A mixer's tray wobbles on a crank but must not spin. A steel pin, 5 mm across, sticks out sideways from the tray's carrier and holds an acetal ball, 9.9 mm across and 7 mm wide along the pin. We need the fixed post that guides this ball up and down.

Datum: the steel bracket's top, z = 0, and the vertical crank axis. The ball moves on a vertical line 31 mm from the crank axis, between z = 53.2 and 75.8, while the pin swings 20° up and down. The pin points away from the crank axis and passes right through the post.

Two M4 screws come up through the 2.5 mm bracket, 5.5 mm to either side of the ball's line; each reaches 7.5 mm into the post. A pulley turns 21 mm from the crank axis, a rubber boot comes in to 39 mm, and the carrier's flange dips to z = 80.9. Below the flange, the carrier's barrel leans out to 23.2 mm from the crank axis at z = 78.5, and less further down. The ball pushes sideways with up to 20 N and makes up to 60 strokes a minute. 2,000 a year.

The ball needs a smooth round bore, the pin an open slot through it. Both can be cut from the top of a plain bar, so I saw flat 6061-T6, 12 x 20 mm, to 78.5 mm. 

The bore is 10 mm wide, 0.1 mm more than the ball, and 31 mm deep, to z = 47.5. The ball's lowest point is 53.2 − 4.95 = 48.2, so it never touches the bottom. At the top its middle stays 2.7 mm inside the bore.

The slot is 6.5 mm wide for the 5 mm pin, so the ball touches the post and the pin does not. It runs 33 mm down, leaving room for the pin's 20° swing.

The post stands 4 mm clear of the pulley, 2.4 mm below the carrier's flange and 1.8 mm clear of its barrel; its outer corners reach 38.3 mm, just inside the boot. Two M4 threads, 10 mm deep, hold it from below, and as a pair they stop it turning.

CAD program (CadQuery, mm):

```python
"""Guide fork. A ball on the carrier's guide pin rides up and down its bore, so the tray tilts without turning.

The origin is on the bracket's top at the ball's line, 31 mm from the crank axis; the pin runs along x.
"""

import cadquery as cq

GUIDE = (12, 20, 78.5)
GUIDE_SLOT = (6.5, 33)
GUIDE_BORE = (10, 31)
GUIDE_SCREWS = [(0, -5.5), (0, 5.5)]

slot = (
    cq.Workplane("YZ", origin=(0, 0, GUIDE[2]))
    .slot2D(2 * GUIDE_SLOT[1], GUIDE_SLOT[0], 90)
    .extrude(GUIDE[0], both=True)
)

bore = (
    cq.Workplane("XZ", origin=(0, 0, GUIDE[2]))
    .polyline([(0, 0), (GUIDE_BORE[0] / 2, 0), (GUIDE_BORE[0] / 2, -GUIDE_BORE[1]), (0, -GUIDE_BORE[1] - 3)])
    .close()
    .revolve(360, (0, 0, 0), (0, 1, 0))
)

fork = (
    cq.Workplane("XY")
    .box(*GUIDE, centered=(True, True, False))
    .cut(slot)
    .cut(bore)
    .cut(cq.Workplane("XY").pushPoints(GUIDE_SCREWS).circle(2).extrude(10))
    .cut(cq.Workplane("XY").pushPoints(GUIDE_SCREWS).circle(1.65).extrude(12))
)

result = fork
```
